A table-top teaching gripper stands loose on this board, which also carries its electronics. Ten a year.

- An upright, 36 mm wide and 6 mm thick, is fixed to one end and stands on the table itself. Two 3 x 25 mm wood screws pass through it 9 mm above the table, 7.5 mm either side of the wrist's plane.
- About the upright's front foot, the hand and a 200 g load, twice the payload, pull forward with 40 kg mm. Servo and electronics give back 7.
- The shelf leaves 329 mm behind the upright.
- Controller, 68.6 x 53.3 mm: holes 2.5, 2.5, 53.3 and 54.6 mm from its end, at +19.1, -8.9, -24.1 and +24.1 mm from its centre line.
- Joystick board, 40 x 26 mm: holes on 26 x 20 mm. Its stick stands 26 mm to the operator's side of the wrist's plane, and the board reaches 17 mm further out.
- Both boards take 2.2 x 13 mm tapping screws over 3 mm spacers.
- Breadboard, 47 x 35 mm, self-adhesive.

The board has to supply 40 - 7 = 33 kg mm by its own weight. Plywood 280 x 70 x 18 mm weighs about 229 g with its centre 145 mm behind the tipping edge, which gives 33 kg mm: just enough without ballast, and with nothing to spare at twice the payload. With the payload itself, 100 g, about 15 kg mm are left over. It stays inside the 329 mm.

The joystick board reaches 43 mm to the operator's side. A centred board would end at 35 mm, so I shift it by 12 mm, and its edge lies at 47 mm.

It is a rectangle sawn from strip, with pilot holes drilled in a jig. The two for the upright are 2 mm wide and 22 mm deep in the end face, at half the thickness, because 19 mm of each screw enters and the edge of plywood splits easily. The eight for the electronics are 1.6 mm wide and 11 mm deep. Their screws reach 8.4 mm into the wood, so they never bottom.

The part in build123d (millimetres):

```python
"""Base."""

from build123d import *

PLY = 6
BASE_L = 280  # outweighs the hand with twice its payload
BASE_W, BASE_T = 70, 18
BASE_Y = -12  # it stands out on the operator's side, where the joystick lies
FOOT_SCREWS = [(-7.5, BASE_T / 2), (7.5, BASE_T / 2)]
FOOT_PILOT = 2
FOOT_PILOT_DEPTH = 22
PITCH = 2.54
STICK_X, STICK_Y = 26, -26  # beside the wrist servo, with free air above the cap
STICK_HOLES = [(i * 13, j * 10) for i in (-1, 1) for j in (-1, 1)]
BOARD_PILOT = 1.6
BOARD_PILOT_DEPTH = 11
UNO_X = 93
UNO_ROW = 9.5 * PITCH
UNO_HOLES = [(PITCH, 7.5 * PITCH), (PITCH, -3.5 * PITCH), (21 * PITCH, -UNO_ROW), (21.5 * PITCH, UNO_ROW)]
BASE_PILOTS = [(UNO_X - PLY + x, BASE_Y + y) for x, y in UNO_HOLES] + [(STICK_X - PLY - y, STICK_Y + x) for x, y in STICK_HOLES]

with BuildPart() as base:
    with Locations((0, BASE_Y)):
        Box(BASE_L, BASE_W, BASE_T, align=(Align.MIN, Align.CENTER, Align.MIN))
    with BuildSketch(Plane.YZ):
        with Locations(*FOOT_SCREWS):
            Circle(FOOT_PILOT / 2)
    extrude(amount=FOOT_PILOT_DEPTH, mode=Mode.SUBTRACT)
    with Locations(*[(x, y, BASE_T) for x, y in BASE_PILOTS]):
        Hole(BOARD_PILOT / 2, BOARD_PILOT_DEPTH)

result = base.part
```
